Four people carry a bench machine of up to 150 kg by bars or eye bolts that screw into its frame. Design the socket that takes one of them.

- It sits on the outer side of a frame tube, 40 x 40 x 3 mm, mild steel, with 4 mm corner radii. The flat part of that side is 32 mm high.
- Bars and eye bolts have an M16 thread up to 24 mm long and enter level, square to the tube's side.
- Load: two opposite sockets may carry everything, so 750 N upward on one, acting 120 mm out from the tube's side, where a hand is clear of the cabinet.
- A removable side panel leaves 56 mm of room outside the tube. The floor pan stays on: it lies under the tube, and its flange, 54 mm out, ends 13.5 mm above the tube's underside.
- The frame is painted after welding.
- Yearly need: 240.

A 3 mm tube wall is too thin to hold an M16 thread, so the thread needs its own block, welded on. S235 flat bar of 40 x 25 mm suits: saw off 25 mm, drill and tap. No face needs milling.

The 25 mm height fits on the tube's 32 mm flat, clear of the lower corner radius. The 40 mm side lies along the tube and gives a long weld above and below. The block stands 25 mm out, so it stays behind the panel.

The thread runs through all 25 mm, and takes the full 24 mm of a bar. Plug it before the frame is painted.

A common M16 eye bolt does not fit. With the block at the top of the flat, the thread's middle is 23.5 mm above the tube's underside and only 10 mm above the pan's flange, but an eye 63 mm wide needs 31.5 mm to turn. Its usual 27 mm thread would also meet the tube 2 mm before the collar seats. The designer of the carrying gear is therefore asked for eye bolts with a 24 mm thread and a plain shank, 18 mm thick and at least 35 mm long, that holds the eye outside the flange. Bars too may be no thicker than 18 mm where they cross it. Both must be of steel as strong as class 8.8: the 750 N act 95 mm outside the block, and these 71 N m put 295 MPa on the thread's 13.5 mm core. Mild steel yields at 235 MPa, class 8.8 at 640 MPa. The block's 25 mm of thread takes both. A set is to go with each machine, since common eye bolts do not fit. The model has only the block; these eye bolts and bars are still to be drawn.

At 750 N and 120 mm the moment is 90 N m. Over the block's 25 mm height that is a pull of 3.6 kN on one weld. With a 3 mm throat, 40 mm long, it sees 30 MPa.

The model, in OpenSCAD:

```openscad
// Carry block. It lies on the tube's side at z = 0; z points level out from the tube, and x runs along it.

$fn = 96;

CARRY_BLOCK = [40, 25];
CARRY_L = 25;
CARRY_THREAD = 16;

eps = 0.01;

module carry_block() {
    difference() {
        translate([-CARRY_BLOCK[0] / 2, -CARRY_BLOCK[1] / 2, 0])
            cube([CARRY_BLOCK[0], CARRY_BLOCK[1], CARRY_L]);
        translate([0, 0, -eps])
            cylinder(d = CARRY_THREAD, h = CARRY_L + 2 * eps);
    }
}

carry_block();
```
